This part joins a robot's forearm to its swinging hand and houses both drives' gears. Datum: the wrist's centre; x forward, y along the bend axis.

- Forearm joint at x −375, 262 mm across: eight M16 threads on a 226 mm circle, at ±9° and ±27° from the vertical, above and below.
- A 116 mm cartridge enters there along x, 71 mm deep. Its two concentric mitre gears reach further in, the larger to 95 mm and the smaller to 110 mm.
- Cross shafts on an axis at x −240, in cartridges of 116 mm (+y) and 80 mm (−y).
- Hand: hub 140 mm wide, swinging ±115°.
- At +y a reducer with a 252 mm body and a 295 mm flange, seated at y 148. At −y a bearing of 140 × 16 mm.
- Each side has a spur pair, 240 mm between centres, in oil under a cover.
- The tool's 10 mm lead comes through the middle of the concentric mitres and leaves the neck upward at x −200, in an 18 mm tube that is glued in. A clip with an M5 screw holds it on top of the −y cheek.
- Load 5.9 kN, 775 mm ahead of the centre.
- 150 a year.

Bearings, reducer and two gear cases must keep their places to each other, so one piece holds them all. Cores form the mitre chamber and the passages in a ductile iron sand casting, which is then milled from five sides.

The cheeks stand 150 mm apart, 5 mm clear of the hub on each side. The +y cheek is 110 mm thick, because the reducer lies inside it; the other needs 28 mm for its bearing and seal. Each outer face is pear-shaped and follows its large and small gear, with a rim for the cover's twelve M6.

A closed neck between the cheeks holds the mitres. The joint's screws lie above and below it, where a key reaches them between the cheeks. Rolled on its side, the joint sees 5.9 × 1.15 = 6.8 kN·m, or about 30 kN on the outermost M16, well under the preload of a 12.9 screw.

The part in build123d (millimetres):

```python
"""Wrist fork."""

import math
from collections import namedtuple
from functools import cache
from build123d import *

DRAFT = 1.2
STOCK = 3
HOUSED = 0.02
PILOT = 0.08
ZERO_PIN, ZERO_DEPTH = 8, 12  # the bend axis is mastered at 0 by a gauge that enters a reamed hole here and another in the hand
PITCH = {3: 0.5, 4: 0.7, 5: 0.8, 6: 1, 8: 1.25, 10: 1.5, 12: 1.75, 16: 2, 20: 2.5}
CLEAR = {3: 3.4, 4: 4.5, 5: 5.5, 6: 6.6, 8: 9, 10: 11, 12: 13.5, 16: 17.5, 20: 22}
DRILL_POINT = {"tap": 140, "ream": 118}  # blind holes are reamed in a jig, after a twist drill
Reducer = namedtuple("Reducer", "length spigot carrier body rim flange case_bolts out_bolts")
BEND_RV = Reducer(112, 100, 220, 252, 295, (78, 102), (16, 274, 10), (8, 160, 16))
Gear = namedtuple("Gear", "module teeth")
SIDE_PINION, SIDE_WHEEL = Gear(2.5, 80), Gear(2.5, 112)
CROSS = SIDE_WHEEL.module * (SIDE_PINION.teeth + SIDE_WHEEL.teeth) / 2  # the cross shafts lie this far behind the bend axis
AXES = {"X": Vector(1, 0, 0), "Y": Vector(0, 1, 0), "Z": Vector(0, 0, 1)}
MIDDLE = [(0, 0)]
Cut = namedtuple("Cut", "kind up level at d depth stock cored lead through", defaults=(0, 0, 0, 0, False))


def sign(up):
    return 1 if up[0] == "+" else -1


def on(up, level, at=(0, 0), spin=0):
    """The place on a face, with z out of it."""
    point = list(at)
    point.insert("XYZ".index(up[1]), level)
    return Plane(point, AXES["Y" if up[1] == "X" else "X"], AXES[up[1]] * sign(up)).location * Rot(0, 0, spin)


def ring(count, circle, about=(0, 0), start=0.5):
    turns = [2 * math.pi * (k + start) / count for k in range(count)]
    return [(about[0] + circle / 2 * math.cos(t), about[1] + circle / 2 * math.sin(t)) for t in turns]


def faced(up, level, at, d, cored=0, stock=STOCK):
    return Cut("bore", up, level, at, d, 0, stock, cored)


def bored(up, level, at, d, depth, cored=0, lead=1):
    return Cut("bore", up, level, at, d, depth, 0, cored, lead)


def milled(up, level, corners, cutter, stock=STOCK):
    """A flat between two opposite corners, which keep the cutter's radius."""
    return Cut("flat", up, level, corners, cutter, 0, stock)


def sunk(up, level, at, d, stock):
    """Spot faces and counterbores, down to level."""
    return Cut("sink", up, level, at, d, 0, stock)


def drilled(up, level, at, d, depth):
    return Cut("drill", up, level, at, d, depth, through=True)


def tapped(up, level, at, d, depth, through=False):
    return Cut("tap", up, level, at, d, depth, through=through)


def reamed(up, level, at, d, depth, through=False):
    return Cut("ream", up, level, at, d, depth, through=through)


def port_cuts(name, up, level, at, wall, stock=4):
    """Oil ports through a wall, spot-faced for their plugs' seals."""
    return {f"{name}_port_seats": sunk(up, level, at, 18, stock), f"{name}_grease_ports": tapped(up, level, at, 10, wall, through=True)}


def pilot_hole(cut):
    """Diameter and full depth of the drill that goes before a tap or reamer."""
    if cut.kind == "tap":
        return round(cut.d - PITCH[cut.d] + 0.01, 1), cut.depth + (0 if cut.through else 2 * PITCH[cut.d])
    return cut.d - 0.3, cut.depth


def cutter(cut):
    """What a cut takes away at one place."""
    top, r = cut.stock + 0.2, cut.d / 2
    with BuildPart() as room:
        if cut.kind == "flat":
            w, h = (abs(b - a) for a, b in zip(*cut.at))
            with BuildSketch():
                if min(w, h) > cut.d + 0.01:
                    RectangleRounded(w, h, r)
                else:
                    SlotOverall(max(w, h), cut.d, rotation=90 * (h > w))
            extrude(amount=top)
        else:
            bottom = -cut.depth - 0.2 * cut.through
            side = [(r + cut.lead, top), (r + cut.lead, 0), (r, -cut.lead)] if cut.lead else [(r, top)]
            end = [(0, bottom)]
            if cut.kind in ("tap", "ream") and not cut.through:
                d, deep = pilot_hole(cut)
                point = d / 2 / math.tan(math.radians(DRILL_POINT[cut.kind] / 2))
                end = [(d / 2, bottom)] * (deep > cut.depth) + [(d / 2, -deep), (0, -deep - point)]
            with BuildSketch(Plane.XZ):
                Polygon((0, top), *side, (r, bottom), *end, align=None)
            revolve(axis=Axis.Z)
    return room.part


def machining(cuts):
    """All that the cuts take away."""
    rooms = []
    for cut in cuts.values():
        shape = cutter(cut)
        places = [[(a + b) / 2 for a, b in zip(*cut.at)]] if cut.kind == "flat" else cut.at
        rooms += [on(cut.up, cut.level, p) * shape for p in places]
    return rooms


def outline(corners):
    """A face from corners (x, y, radius)."""
    with BuildSketch() as sketch:
        with BuildLine():
            FilletPolyline(*[c[:2] for c in corners], radius=[c[2] for c in corners], close=True)
        make_face()
    return sketch.face()


def oblong(x0, y0, x1, y1, r):
    return outline([(x0, y0, r), (x1, y0, r), (x1, y1, r), (x0, y1, r)])


def pear(r0, back, r1):
    """A circle at the origin and a smaller one behind it, joined by their tangents."""
    s = (r0 - r1) / back
    c = math.sqrt(1 - s * s)
    a, b = (-r0 * s, r0 * c), (-back - r1 * s, r1 * c)
    with BuildSketch() as sketch:
        with BuildLine():
            ThreePointArc((a[0], -a[1]), (r0, 0), a)
            Line(a, b)
            ThreePointArc(b, (-back - r1, 0), (b[0], -b[1]))
            Line((b[0], -b[1]), (a[0], -a[1]))
        make_face()
    return sketch.face()


def slab(face, low, high, edge=0, pull="Y", parting=0):
    """An outline drawn out along the pull from low to high, with draft from the parting and rounded edges."""
    plane, way = (Plane.XZ.offset(-parting), AXES["Y"]) if pull == "Y" else (Plane.XY.offset(parting), AXES["Z"])
    halves = []
    for reach in (high - parting, low - parting):
        if reach:
            start = plane * face
            start = start if start.normal_at().dot(way * reach) > 0 else -start
            half = Solid.extrude_taper(start, way * reach, DRAFT)
            end = max(half.faces(), key=lambda f: f.center().dot(way * reach))
            halves.append(half.fillet(edge, end.edges()) if edge else half)
    return halves[0].fuse(*halves[1:]) if len(halves) > 1 else halves[0]


def prism(face, low, high):
    """An outline in XZ drawn straight along Y."""
    return Solid.extrude(Plane.XZ.offset(-low) * face, (0, high - low, 0))


def spun(profile, up="+Z", at=(0, 0)):
    """A solid of revolution from (radius, level) or (radius, level, corner radius), closed to its axis at both ends."""
    with BuildPart() as solid:
        with BuildSketch(Plane.XZ) as half:
            Polygon((0, profile[0][1]), *[p[:2] for p in profile], (0, profile[-1][1]), align=None)
            for p in profile:
                if len(p) > 2:
                    fillet(half.vertices().sort_by_distance((*p[:2], 0))[0], p[2])
        revolve(axis=Axis.Z)
    return on(up, 0, at, 37) * solid.part


FORK_BACK = -375  # from the wrist's centre
TUBE_R = 131
WRIST_BOLTS = [(113 * math.sin(math.radians(a)), side * 113 * math.cos(math.radians(a))) for side in (1, -1) for a in (-27, -9, 9, 27)]
BEND_HALF, FORK_IN, NECK_R = 70, 75, 74
BEND_SIDE, TWIST_SIDE = 185, -103  # the floors of the two gear cases
CASE_R = 172
CASE_TAIL_R = 128
CASE_WALL = 22
CROSS_AXIS, FORK_FLANGE = (-CROSS, 0), 25
COVER_SCREWS = [(x + (r - CASE_WALL / 2) * math.cos(math.radians(a)), side * (r - CASE_WALL / 2) * math.sin(math.radians(a))) for side in (1, -1)
                for x, r, a in ((0, CASE_R, 20), (0, CASE_R, 60), (0, CASE_R, 100), (-CROSS / 2, (CASE_R + CASE_TAIL_R) / 2, 100), (-CROSS, CASE_TAIL_R, 100), (-CROSS, CASE_TAIL_R, 152))]
OUTLET_X = -200
CHEEK_CLIP, CHEEK_CLIP_Z = (-291, -89), 116  # the tool's lead leaves the neck at OUTLET_X, and is clipped here where it crosses the thin cheek, behind the hand's sweep
BEND_SEAT = BEND_HALF + BEND_RV.flange[0]
FORK_CUTS = dict(
    bend_side=milled("+Y", BEND_SIDE, [(-440, -200), (200, 200)], 63),
    flange_room=bored("+Y", BEND_SIDE, MIDDLE, BEND_RV.rim + 3, BEND_SIDE - BEND_SEAT - STOCK, 290),
    reducer_seat=faced("+Y", BEND_SEAT, MIDDLE, BEND_RV.rim + 2, 244),
    reducer_pilot=bored("+Y", BEND_SEAT, MIDDLE, BEND_RV.body + PILOT, BEND_SEAT - FORK_IN + 1, 244),
    reducer_threads=tapped("+Y", BEND_SEAT, ring(*BEND_RV.case_bolts[:2]), 10, 20),
    long_cartridge_seat=bored("+Y", BEND_SIDE, [CROSS_AXIS], 162, 12, 108, lead=0),
    long_cartridge_bore=bored("+Y", BEND_SIDE - 12, [CROSS_AXIS], 116, 112, 108),
    long_cartridge_threads=tapped("+Y", BEND_SIDE - 12, ring(6, 134, CROSS_AXIS), 6, 14),
    twist_side=milled("-Y", TWIST_SIDE, [(-376, -200), (245, 200)], 63),
    trunnion_seat=bored("-Y", TWIST_SIDE, MIDDLE, 140 + HOUSED, 17, 116),
    trunnion_seal_seat=bored("-Y", TWIST_SIDE + 17, MIDDLE, 130, 9, 116, lead=0.5),
    short_cartridge_seat=bored("-Y", TWIST_SIDE, [CROSS_AXIS], 111, -TWIST_SIDE - BEND_HALF, 72),
    short_cartridge_bore=bored("-Y", -BEND_HALF, [CROSS_AXIS], 80, 28, 72),
    short_cartridge_threads=tapped("-Y", -BEND_HALF, ring(6, 94, CROSS_AXIS), 6, 12),
    bend_cover_threads=tapped("+Y", BEND_SIDE, COVER_SCREWS, 6, 14),
    twist_cover_threads=tapped("-Y", TWIST_SIDE, COVER_SCREWS, 6, 14),
    back_face=faced("-X", FORK_BACK, MIDDLE, 2 * TUBE_R + 8, 108, 6),
    input_bore=bored("-X", FORK_BACK, MIDDLE, 116, 98, 108),
    input_threads=tapped("-X", FORK_BACK, ring(6, 140), 8, 16),
    upper_bolt_seat=milled("+Z", NECK_R + 6, [(FORK_BACK + FORK_FLANGE, -74), (FORK_BACK + FORK_FLANGE + 20, 74)], 20, 54),
    lower_bolt_seat=milled("-Z", -NECK_R - 6, [(FORK_BACK + FORK_FLANGE, -74), (FORK_BACK + FORK_FLANGE + 20, 74)], 20, 54),
    bolt_holes=drilled("-X", FORK_BACK, WRIST_BOLTS, CLEAR[16], FORK_FLANGE + STOCK),
    outlet_seat=sunk("+Z", 62, [(OUTLET_X, 0)], 30, 13),
    outlet=drilled("+Z", 62, [(OUTLET_X, 0)], 18.1, 32),
    clip_seat=sunk("+Z", CHEEK_CLIP_Z, [CHEEK_CLIP], 20, 8),
    clip_thread=tapped("+Z", CHEEK_CLIP_Z, [CHEEK_CLIP], 5, 8),
    **port_cuts("upper", "+Z", NECK_R - 2, [(-CROSS - 10, 0)], 15),
    **port_cuts("lower", "-Z", 2 - NECK_R, [(-CROSS - 10, 0)], 15),
    zero_hole=reamed("+Z", CASE_R + 1, [(0, 110)], ZERO_PIN, ZERO_DEPTH),
)


@cache
def fork_skin():
    with BuildPart() as skin:
        add(spun([(TUBE_R, FORK_BACK - 10), (TUBE_R, FORK_BACK + FORK_FLANGE + STOCK)], "+X"))
        add(slab(oblong(FORK_BACK - 5.5, -160, 0, 160, 10), TWIST_SIDE + 2, 160), mode=Mode.INTERSECT)
        add(slab(pear(CASE_R + 3, CROSS, CASE_TAIL_R + 3), TWIST_SIDE - STOCK, BEND_SIDE + STOCK))
    return skin.part


@cache
def fork_cores():
    with BuildPart() as core:
        add(slab(oblong(FORK_BACK + FORK_FLANGE + 2, -220, 220, 220, 8), -FORK_IN, FORK_IN))
        add(prism(oblong(FORK_BACK - 60, -NECK_R, NECK_R - CROSS + 2, NECK_R, 46), -90, 90), mode=Mode.SUBTRACT)
        # the mitre gears' case, the ways into it, and the reducer's and the trunnion's bores
        add(spun([(34, TWIST_SIDE - 45), (36, TWIST_SIDE - STOCK), (36, -46), (60, -46, 4), (60, 64), (54, 70), (54, BEND_SIDE + STOCK), (52, BEND_SIDE + 45)], "+Y", CROSS_AXIS))
        add(spun([(54, FORK_BACK - 20), (54, -CROSS - 30)], "+X"))
        add(slab(oblong(FORK_BACK - 60, -75, FORK_BACK + 2, 75, 8), -75, 75) - fork_skin())
        add(spun([(58, TWIST_SIDE - 45), (61, -FORK_IN + 5), (122, FORK_IN - 5), (122, BEND_SEAT + STOCK), (145, BEND_SEAT + STOCK), (145, BEND_SIDE + STOCK), (143, BEND_SIDE + 45)], "+Y"))
    wells = [outline([(-100, 132 * side, 8), (-228, 108 * side, 8), (-163, 38 * side, 8)]) for side in (1, -1)] + [SlotArc(CenterArc(CROSS_AXIS, 94, 104, 152), 24).face()]
    return [*core.part.solids(), *(slab(well, FORK_IN + 25, BEND_SIDE + 45, parting=FORK_IN + 25) for well in wells)]


skin = fork_skin()
cores = fork_cores()
cuts = FORK_CUTS

with BuildPart() as piece:
    add(skin)
    for core in cores:
        add(core, mode=Mode.SUBTRACT)
    if cuts:
        add(machining(cuts), mode=Mode.SUBTRACT)

result = piece.part
```
